At the little finger's edge of the hand, an exoskeleton's last swivel needs a base that holds its 6 mm pin upright, anchors two rope sheaths and ends the swing beyond 90° each way. From the pin's axis and the top of the 26 mm wide hand bracket beneath: M2.5 threads lie 9 mm to front and back, the pin has an 8.5 × 1.5 mm flange at its foot, and a fixed gear of 14.5 mm radius starts 6.5 mm up. The 1 mm ropes leave rearward 12.5 mm up, 10 mm to each side, in 3 mm sheaths that push with 100 N each. The swinging fork's body sweeps a circle of 24 mm radius from 15 mm up. It has an ear, to the front at 0°, 14 to 31 mm out and 15 to 20 mm up, with edges 19.5 and 15 mm off its centre line, and under it a gear of 12.5 mm radius, centred 26 mm out and 6.5 to 9.5 mm up, that must touch nothing but the fixed gear; two bases a year.

A 6 mm base and an upright ledge, milled as one L, do all three jobs. The pin is pressed in from below with its flange sunk flush, so the bracket traps it. Two countersunk M2.5 screws leave the top clear for the fixed gear.

The ledge starts 24.5 mm behind the axis, outside the gear and 0.5 mm clear of the fork's body, and is 4 mm thick. Each sheath sits in a 3.2 mm socket 2 mm deep, and the rope goes on through 1.5 mm. Both sheaths together bend the ledge with 200 N × 6.5 mm = 1.3 N m, over 26 × 4² / 6 = 69 mm³: 19 MPa. A 4.5 mm radius eases its root.

At 19.5 mm high the ledge also stands in the ear's way. Its corners meet the ear's edges at 107° one way and 119° the other, before the narrower gear under the ear arrives. Material is 6061-T6, light on the hand.

CAD program (build123d, mm):

```python
"""Glove seat."""

from build123d import *

PRESS = 0.02
LEAD_IN = 0.3
AIR = 0.5
CLEAR = {2: 2.4, 2.5: 2.9, 3: 3.4, 4: 4.5}  # ISO 273
SINK = 2.24  # ISO 10642 head, in diameters
ROPE_HOLE = 1.5
SHEATH_D = 3.2
SADDLE_SCREW = 9
FORE_RING_D = 108
SEAT_W, SEAT_Y, SEAT_T, LEDGE_T, LEDGE_H = 26, (-14, 24.5), 6, 4, 19.5
WRIST_PULLEY_W = 5
ROPE_SPAN = 20
FORK_BASE = (15, 20)
Y = Vector(0, 1, 0)
Z = Vector(0, 0, 1)
DOWN = (Align.CENTER, Align.CENTER, Align.MAX)
CUT = Mode.SUBTRACT


def both(half):
    return -half, half


def facing(points, out):
    return [Plane(Vector(p), z_dir=out).location for p in points]


def panel(us, vs, mode=Mode.ADD):
    with Locations((sum(us) / 2, sum(vs) / 2)):
        Rectangle(abs(us[1] - us[0]), abs(vs[1] - vs[0]), mode=mode)


def blend(sketch, radius, *corners):
    """Rounds the sketch's corners that lie nearest to the given points."""
    fillet([sketch.vertices().sort_by_distance((*corner, 0))[0] for corner in corners], radius)


def drill(points, out, diameter, depth, blind=False):
    """Holes in a face that looks toward out; a blind one ends in the drill's point."""
    with Locations(*facing(points, out)):
        Cylinder(diameter / 2, depth, align=DOWN, mode=CUT)
        if blind:
            with Locations((0, 0, -depth)):
                Cone(0, diameter / 2, 0.3 * diameter, align=DOWN, mode=CUT)


def cone_mouth(points, out, bore, mouth):
    with Locations(*facing(points, out)):
        Cone(bore / 2, mouth / 2, (mouth - bore) / 2, align=DOWN, mode=CUT)


def countersink(points, out, size, depth):
    drill(points, out, CLEAR[size], depth)
    cone_mouth(points, out, CLEAR[size], SINK * size)


def sheath_stop(points, out, wall):
    """A socket for a tendon's sheath, and the rope's way on through the wall."""
    drill(points, out, ROPE_HOLE, wall)
    drill(points, out, SHEATH_D, 2, blind=True)


STUB_FLANGE, STUB_FLANGE_T = 2.5, 1.5  # over the stub's body


def stub_hole(point, out, body, wall):
    """The hole for a stub, from the side where its flange lies flush."""
    drill([point], out, body - PRESS, wall)
    drill([Vector(point) + out], out, body + STUB_FLANGE + AIR, STUB_FLANGE_T + 1)
    cone_mouth([Vector(point) - out * STUB_FLANGE_T], out, body - PRESS, body + 2 * LEAD_IN)


def astride(diameter, width):
    """Hollows a piece's underside to a ring whose crest lies at the origin."""
    with Locations((0, 0, -diameter / 2)):
        Cylinder(diameter / 2, width, rotation=(0, 90, 0), mode=CUT)


SEAT_SCREWS = [(0, y, SEAT_T) for y in both(SADDLE_SCREW)]
on_a_ring = False

with BuildPart() as part:
    with BuildSketch(Plane.YZ) as side:
        bottom = -8 * on_a_ring
        panel((SEAT_Y[0], SEAT_Y[1] + LEDGE_T), (bottom, SEAT_T))
        panel((SEAT_Y[1], SEAT_Y[1] + LEDGE_T), (bottom, LEDGE_H))
        blend(side, 4.5, (SEAT_Y[1], SEAT_T))
    extrude(amount=SEAT_W / 2, both=True)
    if on_a_ring:
        astride(FORE_RING_D, SEAT_W)
    stub_hole((0, 0, 0), -Z, 6, SEAT_T)
    countersink(SEAT_SCREWS, Z, 2.5, SEAT_T + 2)
    sheath_stop([(x, SEAT_Y[1] + LEDGE_T, FORK_BASE[0] - WRIST_PULLEY_W / 2) for x in both(ROPE_SPAN / 2)], Y, LEDGE_T)

result = part.part
```
